This side of a robot's upper arm links the shoulder drive to the elbow drive 450 mm above it; measure from the shoulder axis, x to the rear, z up the arm, y from the mid-plane. It bolts to the shoulder reducer's output at y −111 (80 mm boss, eight M10 on 55 mm, 113 mm body inboard), carries the elbow reducer with its back at y −92 (110 mm ring, 90 mm pilot, twelve M4 on 102 mm) and a 60 mm square belt motor, 116 mm long, whose plate seats at y −90, x 26, z 204, and meets the opposite side plate at y +67.5 and a cover at y −122. Joint housings turn past it at y −66, the shoulder reducer's screw heads stand out to y −72 within radius 67.5 mm, a stop block 46° wide and reaching y −107 sweeps radii 57.5 to 72 mm through 160°, centred straight down the arm, the joints peak at 459 and 178 Nm, coolant mist surrounds it, and 300 are needed a year.

The part has to reach from y −122 to +67.5 and stay hollow for the motor and belt. Milled from a block it would start at 56 kg, so it is sand cast in A356 with T6 treatment, and only its seats and the faces that the joints run past are milled.

The side is a tray with a 7 mm floor, open toward the cover. A hollow bridge grows from it round the motor, 142 mm along the arm and 116 mm across, with walls of 6 to 8 mm. Its end is 26 mm thick, which gives four M8 threads 20 mm of depth. The inner face is milled at both ends, so that 1.5 mm stays free to the turning housings.

At the shoulder a 5 mm floor lies between the reducer's output and a 3 mm steel ring under the screw heads. An arc groove 34 mm deep lets the stop block run, and a 20 mm pocket at each end holds a buffer. Two ribs cross the tray. Four holes inside the bridge hold the casting down while its seats are bored.

The part in build123d (millimetres):

```python
"""Drive cheek."""

import functools
import math
from typing import NamedTuple
from build123d import *

SHOULDER_Z = 350
UPPER_ARM = 450
STOCK = 2.5  # machining stock on castings
DRAFT = 1.1
SLOPE = math.tan(math.radians(DRAFT))
PRINT = 25  # length of a core print
LEAD_IN = 0.5
PITCH = {3: 0.5, 4: 0.7, 5: 0.8, 6: 1.0, 8: 1.25, 10: 1.5, 12: 1.75}
CLEAR = {3: 3.4, 4: 4.5, 5: 5.5, 6: 6.6, 8: 9, 10: 11}
COUNTERBORE = {3: 6.5, 4: 8, 5: 10, 6: 11}
DRILL_POINT = 140
NOTCH, NOTCH_DEPTH = 4, 3  # each joint is at zero when a 4 mm gauge lies in the notches of both its links
OVERRUN = 2  # degrees from the end of a range to its buffer
FOOT = 248
BARREL_R = 80
CHEEK_IN, CHEEK_EDGE, CHEEK_OUT, SUPPORT_OUT, CHEEK_WALL = 67.5, 76, 122, 111, 7
CHEEK_TOP_R, CHEEK_BACK_R, CHEEK_FRONT_R, CHEEK_BEVEL_R = 70, 1020, 1000, (1380, 740)
COVER_SCREWS = [(-15, 505), (-39, 284), (83, 305), (-44, 119), (83, 101), (-20, -65)]
BRIDGE_HALF, BRIDGE_SIDE, BRIDGE_ARCH, BRIDGE_WALL, BRIDGE_BLEND = 58, 48, 71, 6, 3
J3_CENTRES, J3_LEAN = 247.4, 6  # centres of a 675-5M belt
J3_RING_Y, J3_MOTOR_Y, J2_OUT_Y = 92, 90, 111
CHEEK_FACED = (112, 345)  # the drive cheek's inner face is milled below and above these heights
J2_GRIP, J2_RING = 5, (74, 34, 3)  # the cheek's floor on the J2 output, and the steel ring under the screw heads: outside, bore, thickness
J2_TRAVEL = (-95, 65)
J2_BLOCK_SPAN = 46
J2_BUFFER_SPAN = 55


class Hollow(NamedTuple):
    """Strain-wave unit with a hollow input shaft. The back of its fixed ring is z = 0, its output faces +z."""
    name: str
    d: float
    ring: float
    ring_pcd: float
    ring_screw: int
    pilot: float
    cover: float
    out: float
    out_pcd: float
    out_screw: int
    out_places: int  # 16 of them have a screw
    shaft: float
    bore: float
    shaft_end: float
    shaft_pcd: float  # of six M3 in the shaft's end; the smallest size has none
    grams: tuple  # housing, output, wave generator


class Cup(NamedTuple):
    """Strain-wave unit for a motor's shaft. The back of its flange is z = 0, its output faces +z."""
    name: str
    d: float
    flange: float
    pcd: float
    screw: int
    screws: int
    pilot: float
    spigot: float
    hub: float  # the wave generator stands so far behind the flange
    body: float
    race: float
    out_d: float
    out: float
    out_pcd: float
    out_screw: int
    out_screws: int
    out_thread: float
    out_bore: float
    adapter_d: float
    adapter: float
    motor_face: float
    cord: float
    grams: tuple


class Plate(NamedTuple):
    """Motor plate that slides along its x."""
    length: float
    width: float
    t: float
    slot_x: float
    slot_y: float
    screw: int
    travel: float


class Stop(NamedTuple):
    """An arc groove that a pin or block runs in, with a polyurethane buffer in a round pocket at each end."""
    radius: float
    width: float
    depth: float
    buffer: tuple  # diameter, length
    buffer_radius: float
    travel: tuple
    pin: tuple = ()

    @property
    def end(self):
        """Degrees from the middle of the metal between the groove's ends to each buffer."""
        reach = math.degrees(math.asin((self.buffer[0] + self.pin[0]) / 2 / self.buffer_radius)) if self.pin else J2_BUFFER_SPAN + J2_BLOCK_SPAN / 2
        return round(180 - (self.travel[1] - self.travel[0]) / 2 - OVERRUN - reach, 1)


SHG_25 = Hollow("strain wave reducer SHG-25-80-2UH, hollow shaft, crossed-roller output", 110, 17, 102, 4, 90, 7, 40, 77, 4, 16, 38, 29, 13, 33.5, (710, 980, 390))
CSG_32 = Cup("strain wave reducer CSG-32-120-2UH, crossed-roller output", 138, 12, 125, 6, 12, 113, 3, 5, 52, 96, 80, 57, 55, 10, 8, 15, 26, 138, 8, 12, 1.5, (1750, 870, 580))
J3_PLATE = Plate(62, 96, 6, 20, 41, 5, 6)
BLOCK = (10, 26, 8)  # tension block: along the jack screw, across, high
BLOCK_HOLES = 16
BLOCK_GAP = 4
J2_STOP = Stop(65, 16, 34, (20, 33), 68, J2_TRAVEL)


def facing(way, x=0, y=0, z=0):
    """A frame at a point whose z is the named axis."""
    normal = Vector(*(float(way[0] + "1") * (way[1] == k) for k in "XYZ"))
    return Location(Plane((x, y, z), x_dir=(0, 1, 0) if way[1] == "X" else (1, 0, 0), z_dir=normal))


def polar(r, angle):
    return r * math.cos(math.radians(angle)), r * math.sin(math.radians(angle))


def ring(frame, pcd, count, start=0):
    return [frame * Pos(*polar(pcd / 2, start + 360 * k / count)) for k in range(count)]


def corners(frame, x, y):
    return [frame * Pos(i * x, j * y) for i, j in ((1, 1), (-1, 1), (-1, -1), (1, -1))]


def on_side(y, points):
    """Frames that look outward on the side face at y."""
    return [facing("+Y" if y > 0 else "-Y", x, y, z) for x, z in points]


def lifted(places, height):
    return [place * Pos(0, 0, height) for place in places]


FLIP = Rot(180, 0, 0)
WORLD = Location()
J2_AT = facing("-Y", 0, CSG_32.out - J2_OUT_Y, SHOULDER_Z)
J3_AT = facing("+Y", 0, -J3_RING_Y, UPPER_ARM)
BRIDGE_AT = facing("-Y", 0, 0, UPPER_ARM) * Rot(0, 0, J3_LEAN - 90) * Pos(J3_CENTRES, 0, 0)
J3_MOTOR_AT = BRIDGE_AT * Pos(0, 0, J3_MOTOR_Y)


class Holes(NamedTuple):
    """Holes that run along each place's -z. kind: drill, flat, tap or ream; sink: a counterbore above the place (diameter, height)."""
    places: list
    d: float
    depth: float
    kind: str = "drill"
    sink: tuple = ()

    @property
    def drill(self):
        return {"tap": round(self.d - PITCH.get(self.d, 0) + 0.01, 1), "ream": round(self.d - 0.2, 1)}.get(self.kind, self.d)

    @property
    def drill_depth(self):
        return self.depth + {"tap": 2 * PITCH.get(self.d, 0), "ream": 1}.get(self.kind, 0)

    @property
    def point(self):
        return 0 if self.kind == "flat" else self.drill / 2 / math.tan(math.radians(DRILL_POINT / 2))


class Bore(NamedTuple):
    """A stepped bore along its place's -z: (diameter, depth) of each step. cored: the hole as cast."""
    place: Location
    steps: list
    cored: float

    def lead_in(self, k):
        d, depth = self.steps[k]
        above = self.steps[k - 1] if k else (math.inf, 0)
        return LEAD_IN * (depth - above[1] >= 3 and above[0] - d >= 3)


def tapped(places, size, depth):
    return Holes(places, size, depth, "tap")


def clearance(places, size, depth, sink=0):
    return Holes(places, CLEAR[size], depth + 1, sink=(COUNTERBORE[size], sink) if sink else ())


def profile(points):
    """A half section (r, z) for a revolve about Z."""
    points = [p for k, p in enumerate(points) if math.dist(p, points[k - 1]) > 1e-6]
    with BuildSketch(Plane.XZ) as half:
        with BuildLine():
            Polyline(points, close=True)
        make_face()
    return half.sketch


def revolved(points):
    with BuildPart() as solid:
        revolve(profile(points), Axis.Z)
    return solid.part


def rod(frame, d, z0, z1, mode=Mode.ADD):
    """Feature: a cylinder on a frame's z axis."""
    with Locations(frame * Pos(0, 0, (z0 + z1) / 2)):
        Cylinder(d / 2, abs(z1 - z0), mode=mode)


def slab(frame, length, width, z0, z1, corner=0, mode=Mode.ADD):
    """Feature: a block with rounded corners on a frame's z axis."""
    with BuildSketch(Plane(frame * Pos(0, 0, z0)), mode=Mode.PRIVATE) as plan:
        RectangleRounded(length, width, corner) if corner else Rectangle(length, width)
    extrude(plan.sketch, z1 - z0, mode=mode)


def between(x, y, z, mode=Mode.ADD):
    """Feature: a block between limits."""
    with Locations([tuple(sum(span) / 2 for span in (x, y, z))]):
        Box(*(abs(span[1] - span[0]) for span in (x, y, z)), mode=mode)


def cut(*features):
    """Feature: holes and bores."""
    for feature in features:
        if isinstance(feature, Bore):
            points, top, places = [(0, 0)], 0, [feature.place]
            for k, (d, depth) in enumerate(feature.steps):
                lead = feature.lead_in(k)
                points += [(d / 2 + lead, -top), (d / 2, -top - lead), (d / 2, -depth)]
                top = depth
            points.append((0, -top))
        else:
            r, core, places = feature.d / 2, feature.drill / 2, feature.places
            sink, height = feature.sink or (feature.d, 1)
            points = [(0, height), (sink / 2, height), (sink / 2, 0), (r, 0), (r, -feature.depth), (core, -feature.depth), (core, -feature.drill_depth), (0, -feature.drill_depth - feature.point)]
        tool = revolved(points)
        with Locations(places):
            add(tool, mode=Mode.SUBTRACT)


def ring_holes(unit, frame=WORLD):
    return ring(frame, unit.ring_pcd, 12, 15)


def cup_output_holes(unit, frame=WORLD):
    return ring(frame * Pos(0, 0, unit.out), unit.out_pcd, unit.out_screws, 22.5 if unit is CSG_32 else 7.5)


def buffers_at(stop, frame):
    return [frame * Pos(*polar(stop.buffer_radius, side * stop.end)) for side in (1, -1)]


def buffer_pockets(stop, frame, above=0):
    return Holes(lifted(buffers_at(stop, frame), above), stop.buffer[0], above + stop.depth, "flat")


def stop_groove(stop, frame):
    """Feature: the groove, from one buffer's pocket round to the other's."""
    with BuildSketch(Plane(frame), mode=Mode.PRIVATE) as groove:
        with BuildLine(mode=Mode.PRIVATE):
            arc = CenterArc((0, 0), stop.radius, stop.end, 360 - 2 * stop.end)
        SlotArc(arc, stop.width)
    extrude(groove.sketch, -stop.depth, mode=Mode.SUBTRACT)


def notch(frame, length=8):
    """Feature: a zero notch, from a round end at the frame's origin out over the edge that lies along x."""
    with BuildSketch(Plane(frame), mode=Mode.PRIVATE) as slot:
        SlotCenterPoint((length / 2, 0), (0, 0), NOTCH)
    extrude(slot.sketch, -NOTCH_DEPTH, mode=Mode.SUBTRACT)


def slot_holes(plate, frame=WORLD):
    return corners(frame, plate.slot_x, plate.slot_y)


def block_at(plate, frame):
    """The tension block stands on the plate's seat, on the reducer's side."""
    return frame * Pos(-plate.length / 2 - BLOCK_GAP - BLOCK[0] / 2, 0, 0)


def block_holes(frame=WORLD):
    return [frame * Pos(0, side * BLOCK_HOLES / 2) for side in (1, -1)]


J3_BLOCK_AT = block_at(J3_PLATE, J3_MOTOR_AT)


def cheek_arc(side, radius):
    """Centre of the bowed edge that touches both end circles, and where it touches them; side 1 is the back."""
    low, high = radius - side * BARREL_R, radius - side * CHEEK_TOP_R
    z = (low**2 - high**2 + UPPER_ARM**2) / (2 * UPPER_ARM)
    centre = Vector(-math.sqrt(low**2 - z**2), z)
    return centre, [(Vector(0, end) - centre).normalized() for end in (0, UPPER_ARM)]


def cheek_outline(inset, y=0, radii=(CHEEK_BACK_R, CHEEK_FRONT_R)):
    """The cheek's outline, drawn in by inset, on the plane at y."""
    with BuildSketch(Plane.XZ.offset(-y)) as outline:
        with BuildLine():
            ends = []
            for side, radius in zip((1, -1), radii):
                centre, (low, high) = cheek_arc(side, radius)
                reach = radius - side * inset
                ThreePointArc(centre + low * reach, centre + (low + high).normalized() * reach, centre + high * reach)
                ends.append((centre + low * reach, centre + high * reach))
            ThreePointArc(ends[0][0], (0, inset - BARREL_R), ends[1][0])
            ThreePointArc(ends[0][1], (0, UPPER_ARM + CHEEK_TOP_R - inset), ends[1][1])
        make_face()
    return outline.sketch


def rim_inside(inset, boss):
    """What the cheek's rim and its screw bosses enclose."""
    with BuildSketch() as opening:
        add(Plane.XZ.to_local_coords(cheek_outline(inset)))
        for x, z in COVER_SCREWS:
            outward = Vector(x, z - min(max(z, 0), UPPER_ARM)).normalized()
            SlotCenterPoint(Vector(x, z) + outward * 10, (x, z), 2 * boss, mode=Mode.SUBTRACT)
        fillet([v for v in opening.vertices() if sum(e.distance_to(v) < 0.01 and (e.geom_type == GeomType.CIRCLE and e.radius > 50) for e in opening.edges()) == 1], 4)
    return opening.sketch


def bridge_section(inset, y):
    half, side, arch = BRIDGE_HALF - inset, BRIDGE_SIDE - inset * 0.5, BRIDGE_ARCH - inset
    with BuildSketch(Plane(BRIDGE_AT * Pos(0, 0, -y))) as section:
        with BuildLine():
            ThreePointArc((side, -half), (arch, 0), (side, half))
            Line((side, half), (-side, half))
            ThreePointArc((-side, half), (-arch, 0), (-side, -half))
            Line((-side, -half), (side, -half))
        make_face()
        fillet(section.vertices(), 6)
    return section.sketch


def cheek_tray(side):
    """A cheek's outside, from its inner face to beyond its rim."""
    rim = (SUPPORT_OUT if side > 0 else CHEEK_OUT) + STOCK
    inner = (rim - CHEEK_EDGE) * SLOPE
    with BuildPart() as tray:
        loft([cheek_outline(0, side * rim), cheek_outline(inner, side * CHEEK_EDGE), cheek_outline(inner + 0.4, side * CHEEK_IN, CHEEK_BEVEL_R)], ruled=True)
    return tray.part


def cheek_pocket(side):
    """The pocket behind the cover."""
    floor, rim = CHEEK_IN + CHEEK_WALL, SUPPORT_OUT if side > 0 else CHEEK_OUT
    with BuildPart() as pocket:
        extrude(Plane.XZ.offset(-side * (CHEEK_EDGE + 3)) * rim_inside(CHEEK_WALL, 6), rim + PRINT / 2 - CHEEK_EDGE - 3, dir=(0, side, 0))
        fillet(pocket.faces().sort_by(Axis.Y)[0 if side > 0 else -1].edges(), 3)
        loft([cheek_outline(CHEEK_WALL + 14, side * (CHEEK_EDGE + 4)), cheek_outline(CHEEK_WALL + 15, side * floor, CHEEK_BEVEL_R)], ruled=True)
    return pocket.part


J2_OUT_AT = Pos(0, 0, -SHOULDER_Z) * J2_AT
BRIDGE_END = BRIDGE_AT * Pos(0, 0, -CHEEK_IN) * FLIP
BRIDGE_SCREWS = corners(BRIDGE_END, 38, 43)
BRIDGE_WINDOW = (118, 66)
J2_FLOOR_Y = J2_OUT_Y - 3
J2_STOP_AT = facing("+Y", 0, J2_STOP.depth - J2_FLOOR_Y, 0) * Rot(0, 0, -90)
J2_RING_AT = facing("-Y", 0, -J2_OUT_Y - J2_GRIP, 0)
DRIVE_ZEROS = [facing("+Y", end - NOTCH / 2 - 1, -CHEEK_IN, z) for z, end in ((0, BARREL_R), (UPPER_ARM, CHEEK_TOP_R))]
DRIVE_BORES = {
    "J2": Bore(facing("+Y", 0, -CHEEK_IN, 0), [(2 * J2_STOP.radius + J2_STOP.width, J2_FLOOR_Y - J2_STOP.depth - CHEEK_IN), (CSG_32.pilot + 2, J2_FLOOR_Y - CHEEK_IN), (CSG_32.out_d, J2_OUT_Y - CHEEK_IN)], 0),
    "J3": Bore(facing("+Y", 0, -CHEEK_IN, UPPER_ARM), [(SHG_25.d + 2, J3_RING_Y - CHEEK_IN), (SHG_25.pilot, J3_RING_Y - CHEEK_IN + 11)], SHG_25.pilot - 2 * STOCK),
}
DRIVE_HOLES = {
    "J2": clearance(lifted(cup_output_holes(CSG_32, J2_OUT_AT), J2_GRIP), CSG_32.out_screw, J2_GRIP),
    "plug": tapped(on_side(-CHEEK_OUT, [(0, 0)]), 12, CHEEK_OUT - J2_OUT_Y + 4),  # over the screw of J2's wave generator
    "motor": tapped(slot_holes(J3_PLATE, J3_MOTOR_AT), 5, 12),
    "block": tapped(block_holes(J3_BLOCK_AT), 4, 10),
    "cover": tapped(on_side(-CHEEK_OUT, COVER_SCREWS), 4, 10),
    "J3": tapped(ring_holes(SHG_25, J3_AT), 4, 12),
    "bridge": tapped(BRIDGE_SCREWS, 8, 20),
    "fixture": clearance(corners(BRIDGE_AT * Pos(0, 0, CHEEK_IN + CHEEK_WALL), 50, 19), 6, CHEEK_WALL + 1),  # inside the bridge; it is screwed down by them while its seats are bored
    "buffers": buffer_pockets(J2_STOP, J2_STOP_AT, J2_FLOOR_Y - J2_STOP.depth - CHEEK_IN),
}


@functools.cache
def drive_cheek_skin():
    """Its inner face has stock at both ends, wherever the turret and the elbow run past it."""
    with BuildPart() as skin:
        add(cheek_tray(-1))
        extrude(bridge_section(-1.3, -CHEEK_IN - 1), 2 * CHEEK_IN + 1 + STOCK, dir=(0, 1, 0), taper=DRAFT)
        fillet(skin.edges(Select.NEW), BRIDGE_BLEND)
        with BuildPart():
            loft([cheek_outline(1.5, -CHEEK_IN - 0.5, CHEEK_BEVEL_R), cheek_outline(2, STOCK - CHEEK_IN, CHEEK_BEVEL_R)], ruled=True)
            between((-FOOT, FOOT), (-FOOT, FOOT), CHEEK_FACED, Mode.SUBTRACT)
    return skin.part


@functools.cache
def drive_cheek_room():
    with BuildPart() as room:
        add(cheek_pocket(-1))
        rod(facing("-Y"), 2 * BARREL_R - 2.5, 0, CHEEK_OUT + STOCK - 0.5, Mode.SUBTRACT)
        for place in buffers_at(J2_STOP, J2_STOP_AT):
            rod(place, J2_STOP.buffer[0] + 12, -J2_STOP.depth - 5, CHEEK_OUT, Mode.SUBTRACT)
        rod(facing("-Y", 0, 0, UPPER_ARM), 2 * CHEEK_TOP_R - 11, 0, J3_RING_Y + 10, Mode.SUBTRACT)
        for side in (1, -1):
            slab(J3_MOTOR_AT * Pos(0, side * J3_PLATE.slot_y), 56, 14, -20, STOCK, 6, Mode.SUBTRACT)
        slab(J3_BLOCK_AT * Pos(-1, 0), 12, 28, -20, STOCK, 5, Mode.SUBTRACT)
        for z in (118, 325):  # ribs across the tray
            between((-BARREL_R, 2 * BARREL_R), (0, -J3_MOTOR_Y), (z - 3, z + 3), Mode.SUBTRACT)
        extrude(bridge_section(BRIDGE_WALL + 1, 1 - CHEEK_IN), 2 * CHEEK_IN - 27, dir=(0, 1, 0))
        slab(BRIDGE_AT * Pos(4, 0), 76, BRIDGE_WINDOW[1], 0, CHEEK_OUT, 6)
        slab(BRIDGE_AT, *BRIDGE_WINDOW, -CHEEK_IN - PRINT, 0, 14)
        # The recesses of the two reducers; in J2's a lug stands between the buffers.
        with BuildPart():
            rod(facing("-Y"), DRIVE_BORES["J2"].steps[0][0] - 2 * STOCK, CHEEK_IN - PRINT, J2_FLOOR_Y - STOCK)
            with BuildSketch(Plane(J2_STOP_AT * Pos(0, 0, STOCK))):
                Polygon((0, 0), polar(2 * BARREL_R, -J2_STOP.end), polar(2 * BARREL_R, J2_STOP.end), align=None)
                Circle(DRIVE_BORES["J2"].steps[1][0] / 2 - STOCK, mode=Mode.SUBTRACT)
            extrude(amount=-J2_STOP.depth - STOCK, mode=Mode.SUBTRACT)
        rod(facing("-Y", 0, 0, UPPER_ARM), DRIVE_BORES["J3"].steps[0][0] - 2 * STOCK, CHEEK_IN - PRINT, J3_RING_Y - STOCK)
        rod(facing("-Y", 0, 0, UPPER_ARM), DRIVE_BORES["J3"].cored, CHEEK_IN, CHEEK_OUT)
    return room.part


with BuildPart() as cheek:
    add(drive_cheek_skin())
    between((-FOOT, FOOT), (-CHEEK_OUT, CHEEK_IN), (-FOOT, 3 * FOOT), Mode.INTERSECT)
    add(drive_cheek_room(), mode=Mode.SUBTRACT)
    for span in ((-FOOT, CHEEK_FACED[0] + 1), (CHEEK_FACED[1] - 1, 3 * FOOT)):
        between((-FOOT, FOOT), (-CHEEK_IN, 0), span, Mode.SUBTRACT)
    slab(J3_MOTOR_AT * Pos(-8, 0), 84, 98, 0, 5, mode=Mode.SUBTRACT)
    with BuildSketch(Plane(J2_RING_AT)):
        Circle(J2_RING[0] / 2 + 1)
        Circle(J2_RING[1] / 2 - 1, mode=Mode.SUBTRACT)
    extrude(amount=CHEEK_OUT - J2_OUT_Y, mode=Mode.SUBTRACT)
    stop_groove(J2_STOP, J2_STOP_AT)
    cut(*DRIVE_BORES.values(), *DRIVE_HOLES.values())
    for zero in DRIVE_ZEROS:
        notch(zero)

result = cheek.part
```
